Please design the link from a switch terminal to a bus bar in a 400 V panel. It carries 289 A whenever the load runs on bypass, which can last for days.

From the terminal's M10 bolt as datum, the bus bar's M8 bolt is 75 mm straight above. The bus bar's tab comes down from above and ends 12.5 mm below that bolt. It is 30 mm wide, with a 10.5 mm hole for its nut. Both seats face the front and lie in one plane. The switch cover starts 13 mm below the datum. Neighbouring links stand at 45 mm pitch on either side, are up to 30 mm wide, and must keep at least 10 mm of air.

Air round it may reach 70 °C. One per panel: 600 a year.

Two coplanar seats 75 mm apart need only a straight flat bar. It is ETP copper, 30 x 5 x 100 mm, cut by laser, deburred and tinned so the joints stay good in warm air.

At 30 mm it matches the bus bar's tab and leaves 15 mm to its neighbours at 45 mm pitch. The current density is 289 / 150 = 1.9 A/mm² between the bolts.

It runs 12.5 mm past each bolt, which at the lower end stops 0.5 mm short of the switch cover. At the bus bar this gives a lap 25 mm long. Less the nut's hole, that is about 660 mm² of contact, or 0.44 A/mm². The holes are 11 mm for the M10 and 9 mm for the M8, and the corners have a 2.5 mm radius.

The model, in CadQuery:

```python
"""Long bypass stub."""

import cadquery as cq

CASE_LENGTH = 170
TERMINAL_AT = 72
BAR_THICK = 5
BAR_WIDE = 30
BAR_CORNER = 2.5
LAP_END = 12.5  # from a bolt to the bar's end
BUS_PITCH = 25
BUS_FIRST = 12
BUS_LEVEL = {"L3": (0, 1), "N": (1, 1), "L2": (2, -1), "L1": (3, -1)}  # place in the stack, and whether its tabs point up or down
CLEARANCE = {3.5: 4, 4: 4.5, 4.2: 4.8, 5: 5.5, 6: 6.6, 8: 9, 10: 11}


def bus_height(row, phase):
    return row + CASE_LENGTH / 2 + BUS_FIRST + BUS_LEVEL[phase][0] * BUS_PITCH


def lap_height(row, phase):
    return bus_height(row, phase) + BUS_LEVEL[phase][1] * BUS_PITCH


def stub_length(phase):
    return lap_height(0, phase) - TERMINAL_AT


holes = [(0, 10), (stub_length("L1"), 8)]

result = (
    cq.Workplane("XY")
    .box(BAR_WIDE, stub_length("L1") + 2 * LAP_END, BAR_THICK, centered=(True, False, False))
    .translate((0, -LAP_END, 0))
    .edges("|Z")
    .fillet(BAR_CORNER)
)

for y, thread in holes:
    result = result.faces(">Z").workplane(origin=(0, y, 0)).hole(CLEARANCE[thread])
```
